Job: to close the lower end of a thin servo over its motor and control board, and to hold the lead's grommet. All sizes in mm, with z negative below the gear seam and x from midway between the two main shafts.

- Meets the middle case at z -6.7; outline there 23.5 × 8.0. That case has a notch 3.16 wide and 1.0 deep, ending at x 11.18.
- Motor: 8.0 diameter at x -6.45, down to z -18.2. Two 0.5 wires leave its lower end toward +x and climb to the board.
- Board: 11.4 × 6.5, from x -1.7 to 9.7, underside at z -7.5. It must be backed if the lead is pulled.
- Grommet at x 8.55: neck 2.0 × 4.0, made for a 0.7 wall.
- Four M1.4 screws arrive at x ±10.65, y ±2.9 and end at z -8.3.
- The wing pocket is 8.2 deep, and the part may reach z -22.
- 5,000 a year.

The motor reaches far lower than the board, so the part is a shallow tray with a long boss. It is milled from 6061-T6, the inside first and then the boss in soft jaws.

The tray ends at z -12.5 under the board and at -8.7 beyond the motor, where nothing needs the depth. The boss runs to -19.3, with a 1.0 floor. It is 10.5 long in x, more than the motor, because a 3.2 channel for the two wires lies beside the 8.06 bore. With the part 8.0 thick, the bore opens through both broad sides in windows 2.9 wide.

The board's room narrows from 6.9 to a 6.0 well. The two ledges this leaves lie 0.08 under the board and overlap it by 0.25 a side, so a pull on the lead seats the board on them. The well's floor is the 0.7 wall for the grommet.

A tongue 3.1 wide and 0.8 high locates the part in the notch. The screws engage 1.6 of thread, about five turns.

The part in FreeCAD (millimetres):

```python
"""Bottom cover."""

import math

import FreeCAD as App
import Part
from FreeCAD import Vector

LENGTH, THICK, CORNER_R = 23.5, 8.0, 1.0
SEAM, STEP, UNDERSIDE, BOSS_END = -6.7, -8.7, -12.5, -19.3
BOSS_X, BOSS_LENGTH = -6.15, 10.5
EDGE_BREAK, SEAM_BREAK = 0.2, 0.1
WINDOW_WIDTH = 2.9
WINDOW_END = -18.3
SCREW_D = 1.4
SCREW_X = 10.65
SCREW_Y = 2.9
SCREW_TAPPED, SCREW_DRILLED, SCREW_TAP_DRILL = 2.1, 2.6, 1.1
MODULE = 0.3
PINION_TEETH = 7
WHEEL_TEETH = 21
STAGE_CENTRES, FINAL_CENTRES = MODULE * (PINION_TEETH + WHEEL_TEETH) / 2, 4.5
OUTPUT_X = (2 * STAGE_CENTRES + FINAL_CENTRES) / 2
MOTOR_X = -OUTPUT_X
ROOM_FROM, ROOM_TO, ROOM_WIDTH, ROOM_R, ROOM_MOTOR_END_R = -1.9, 9.9, 6.9, 2.0, 1.6
ROOM_FLOOR = -11.8
WELL_WIDTH, WELL_R = 6.0, 1.6  # narrower than the board, whose long edges lie over the two ledges
TONGUE_END = 11.15
TONGUE_WIDTH = 3.1
TONGUE_HIGH = 0.8
TONGUE_R = 0.8
CHANNEL_X, CHANNEL_D, WELL_X = -3.1, 3.2, -1.6  # the motor's wires climb here
MOTOR_BORE = 8.06
BOARD_THICK = 0.8
BOARD_PLAY = 0.08
BOARD_Z = SEAM - BOARD_THICK
LEDGE_TOP = BOARD_Z - BOARD_PLAY
LEAD_X = 8.55
NECK = (2.0, 4.0)
NECK_R = 0.8
SCREW_PLACES = [(i * SCREW_X, j * SCREW_Y) for i in (-1, 1) for j in (-1, 1)]


def rounded_rectangle(x_from, x_to, width, r_from, r_to):
    """A face in XY, centred on the x axis, with one corner radius at each end."""
    y = width / 2
    k = 1 - math.sqrt(0.5)
    a, b = r_from, r_to
    p = [
        Vector(x_from + a, -y, 0), Vector(x_to - b, -y, 0),
        Vector(x_to, -y + b, 0), Vector(x_to, y - b, 0),
        Vector(x_to - b, y, 0), Vector(x_from + a, y, 0),
        Vector(x_from, y - a, 0), Vector(x_from, -y + a, 0),
    ]
    return Part.Face(Part.Wire([
        Part.LineSegment(p[0], p[1]).toShape(),
        Part.Arc(p[1], Vector(x_to - k * b, -y + k * b, 0), p[2]).toShape(),
        Part.LineSegment(p[2], p[3]).toShape(),
        Part.Arc(p[3], Vector(x_to - k * b, y - k * b, 0), p[4]).toShape(),
        Part.LineSegment(p[4], p[5]).toShape(),
        Part.Arc(p[5], Vector(x_from + k * a, y - k * a, 0), p[6]).toShape(),
        Part.LineSegment(p[6], p[7]).toShape(),
        Part.Arc(p[7], Vector(x_from + k * a, -y + k * a, 0), p[0]).toShape(),
    ]))


def slot(x, length, width):
    """A slot in XY, centred on the x axis at x."""
    r = width / 2
    x_from, x_to = x - length / 2 + r, x + length / 2 - r
    p = [Vector(x_from, -r, 0), Vector(x_to, -r, 0), Vector(x_to, r, 0), Vector(x_from, r, 0)]
    return Part.Face(Part.Wire([
        Part.LineSegment(p[0], p[1]).toShape(),
        Part.Arc(p[1], Vector(x_to + r, 0, 0), p[2]).toShape(),
        Part.LineSegment(p[2], p[3]).toShape(),
        Part.Arc(p[3], Vector(x_from - r, 0, 0), p[0]).toShape(),
    ]))


def prism(outline, z_from, z_to):
    return outline.translated(Vector(0, 0, z_from)).extrude(Vector(0, 0, z_to - z_from))


def edges_at(shape, z):
    return [e for e in shape.Edges if abs(e.CenterOfMass.z - z) < 1e-4]


def room_outline(motor_end_r, inset=0.0):
    """The room for the electronics, or the board that lies inset in it."""
    return rounded_rectangle(ROOM_FROM + inset, ROOM_TO - inset, ROOM_WIDTH - 2 * inset,
                             motor_end_r - inset, ROOM_R - inset)


def tongue_outline(play=0.0):
    """The tongue that locates the bottom cover, or with play its notch; it reaches into the room."""
    end = TONGUE_END + play
    return rounded_rectangle(end - TONGUE_WIDTH, end, TONGUE_WIDTH + 2 * play, TONGUE_R + play, TONGUE_R + play)


# Tray, stepped back beside the motor
tray = prism(rounded_rectangle(-LENGTH / 2, LENGTH / 2, THICK, CORNER_R, CORNER_R), UNDERSIDE, SEAM)
tray = tray.makeChamfer(SEAM_BREAK, edges_at(tray, SEAM))
tray = tray.cut(Part.makeBox(LENGTH, 2 * THICK, THICK, Vector(BOSS_X - LENGTH, -THICK, STEP - THICK)))

# Boss round the motor
boss = prism(slot(BOSS_X, BOSS_LENGTH, THICK), BOSS_END, STEP)
boss = boss.makeChamfer(EDGE_BREAK, edges_at(boss, BOSS_END))
cover = tray.fuse(boss).removeSplitter()

# Locating tongue and the board's room
tongue = prism(tongue_outline(), SEAM, SEAM + TONGUE_HIGH)
tongue = tongue.makeChamfer(EDGE_BREAK, edges_at(tongue, SEAM + TONGUE_HIGH))
cover = cover.fuse(tongue).removeSplitter()
cover = cover.cut(prism(room_outline(ROOM_MOTOR_END_R), LEDGE_TOP, 0))

# Well for the lead and the motor's wires; the ledges beside it back the board against a pull
cover = cover.cut(prism(rounded_rectangle(ROOM_FROM, ROOM_TO, WELL_WIDTH, WELL_R, WELL_R), ROOM_FLOOR, 0))
cover = cover.cut(Part.makeCylinder(CHANNEL_D / 2, -ROOM_FLOOR, Vector(WELL_X, 0, ROOM_FLOOR)))

# Motor bore with its windows and the channel for the wires
cover = cover.cut(Part.makeCylinder(MOTOR_BORE / 2, -WINDOW_END, Vector(MOTOR_X, 0, WINDOW_END)))
cover = cover.cut(Part.makeBox(WINDOW_WIDTH, 2 * THICK, -WINDOW_END,
                               Vector(MOTOR_X - WINDOW_WIDTH / 2, -THICK, WINDOW_END)))
cover = cover.cut(Part.makeCylinder(CHANNEL_D / 2, -WINDOW_END, Vector(CHANNEL_X, 0, WINDOW_END)))

# Hole for the grommet
neck = rounded_rectangle(LEAD_X - NECK[0] / 2, LEAD_X + NECK[0] / 2, NECK[1], NECK_R, NECK_R)
cover = cover.cut(prism(neck, UNDERSIDE, ROOM_FLOOR))

# Threads of the case screws
for x, y in SCREW_PLACES:
    cover = cover.cut(Part.makeCylinder(SCREW_D / 2, SCREW_TAPPED, Vector(x, y, SEAM - SCREW_TAPPED)))
    cover = cover.cut(Part.makeCylinder(SCREW_TAP_DRILL / 2, SCREW_DRILLED, Vector(x, y, SEAM - SCREW_DRILLED)))

result = cover.removeSplitter()
Part.show(result)
```
